- End stop for the sliding camera rails of a drone, one at each rail end.
- Rail: carbon tube, 10 mm outside and 8 mm inside.
- The rail slides through rubber grommets set in holders with 13 mm holes. The stop must never pass such a hole, even if the rubber is lost.
- A hard push by hand brings 150 N onto it, pulling it out of the tube.
- It goes on after the rail is threaded through, and stays for good.
- Hands and cables touch it.
- 1,200 a year; outdoor use.

A 13.5 mm head cannot pass a 13 mm hole, whichever way the rail leans, so the stop does not depend on the rubber.

Since the plug never has to come off, it is bonded with epoxy. A screw would need a thread in a 1 mm carbon wall. The shank is 7.8 mm across, which leaves a glue film of 0.1 mm all round, and 8 mm long. Pulled with 150 N, the bond sees 150 / 186 mm² = 0.8 MPa, which is little for epoxy. A 0.4 mm chamfer leads the shank in, so it does not scrape the glue off.

The head is 2 mm thick and rounded at its outer edge by 1.6 mm, for hands and cables. The rim on the rail's side stands 1.75 mm proud of the tube, and fingers and cables catch there too. Left square, it would be a sharp corner, so it is broken by 0.2 mm; the flat that is left is 13.1 mm across, still wider than the hole.

It is turned from 6061-T6 bar, shank first, then parted off, and the head is faced and rounded. Black anodising protects it outdoors.

The model, in CadQuery:

```python
"""Rail plug."""

import cadquery as cq

LEAD_IN = 0.4
TUBE_WALL = 1
RAIL_D = 10
PLUG_HEAD_D, PLUG_DOME = 13.5, 2  # the head cannot pass a holder's 13 mm hole, and keeps the rail on the drone
PLUG_RIM_BREAK = 0.2  # on the rail's side, for hands and cables; the flat inside it is still wider than the hole
PLUG_L, PLUG_GLUE = 8, 0.2  # bonded in with epoxy

plug = (
    cq.Workplane("XY")
    .circle(PLUG_HEAD_D / 2)
    .extrude(PLUG_DOME)
    .faces(">Z")
    .edges()
    .fillet(PLUG_DOME - LEAD_IN)
    .faces("<Z")
    .edges()
    .chamfer(PLUG_RIM_BREAK)
)
stem = (
    cq.Workplane("XY")
    .circle((RAIL_D - PLUG_GLUE) / 2 - TUBE_WALL)
    .extrude(-PLUG_L)
    .faces("<Z")
    .edges()
    .chamfer(LEAD_IN)
)

result = plug.union(stem)
```
